Inside a robot's base, the cable harness has to be held firmly before it rises and twists with the column, and an earth wire needs a landing point. This part hangs on the inner side of the rear cover, which has two 4.5 mm holes, 60 mm apart and level.

The harness, 26 mm thick, runs forward on the centre plane. Its P-clip hangs from an M5 screw about 100 mm in front of the cover and 26 mm to one side. An M4 earth screw must be reachable beside it, with good contact to the cover's screws. The part, already screwed to the cover, goes in through an opening 124 mm wide and 100 mm high, whose top edge is 8 mm above the two holes. The build rate is 300 a year.

A shelf on a short upright flange does all of this with one bend. I cut it from 4 mm S355, 84 mm wide, so it passes the 124 mm opening with 20 mm to spare on each side.

The thickness comes from the threads. All screws go straight into the sheet, and 4 mm gives five turns of M5 and nearly six of M4, so no loose nuts are needed inside the base. The flange ends 7 mm above its two M4 threads, just under the top of the opening. The shelf reaches 110 mm forward, with the clip's thread near its end and the earth thread on the other side of the harness.

Paint would insulate the earth screw, so the part is zinc plated. The inner bend radius equals the sheet's thickness.

The model, in CadQuery:

```python
"""Cable tray. The origin lies midway between the flange's two threads, on the face that meets the cover; x points down, y to the clip's side, z forward."""

import cadquery as cq

BRACKET_THICK = 4
TRAY_HOLES = 60
TRAY_CLIP = (99, 26)
EARTH_AT = (76, -34)

TRAY_WIDE = 84
TRAY_CORNER = 4
FLANGE_END = -7
TRAY_BACK = 14 + BRACKET_THICK / 2
TRAY_END = 108 + BRACKET_THICK / 2
M4, M5 = 4, 5

# The inner bend radius is the thickness.
inner = TRAY_BACK - BRACKET_THICK
bend_x = inner - BRACKET_THICK
bend_z = 2 * BRACKET_THICK

piece = (
    cq.Workplane("XZ")
    .moveTo(FLANGE_END, 0)
    .lineTo(bend_x, 0)
    .tangentArcPoint((TRAY_BACK, bend_z), relative=False)
    .lineTo(TRAY_BACK, TRAY_END)
    .lineTo(inner, TRAY_END)
    .lineTo(inner, bend_z)
    .tangentArcPoint((bend_x, BRACKET_THICK), relative=False)
    .lineTo(FLANGE_END, BRACKET_THICK)
    .close()
    .extrude(TRAY_WIDE / 2, both=True)
)
piece = piece.edges("|Z and <X").fillet(TRAY_CORNER)
piece = piece.edges("|X and >Z").fillet(TRAY_CORNER)

# Threads in the flange
flange_holes = (
    cq.Workplane("XY")
    .pushPoints([(0, -TRAY_HOLES / 2), (0, TRAY_HOLES / 2)])
    .circle(M4 / 2)
    .extrude(BRACKET_THICK)
)

# Threads for the earth and the clip, measured along the tray from the middle of the flange's sheet
tray_plane = cq.Workplane("YZ", origin=(inner, 0, BRACKET_THICK / 2))
earth_hole = tray_plane.center(EARTH_AT[1], EARTH_AT[0]).circle(M4 / 2).extrude(BRACKET_THICK)
clip_hole = tray_plane.center(TRAY_CLIP[1], TRAY_CLIP[0]).circle(M5 / 2).extrude(BRACKET_THICK)

result = piece.cut(flange_holes).cut(earth_hole).cut(clip_hole)
```
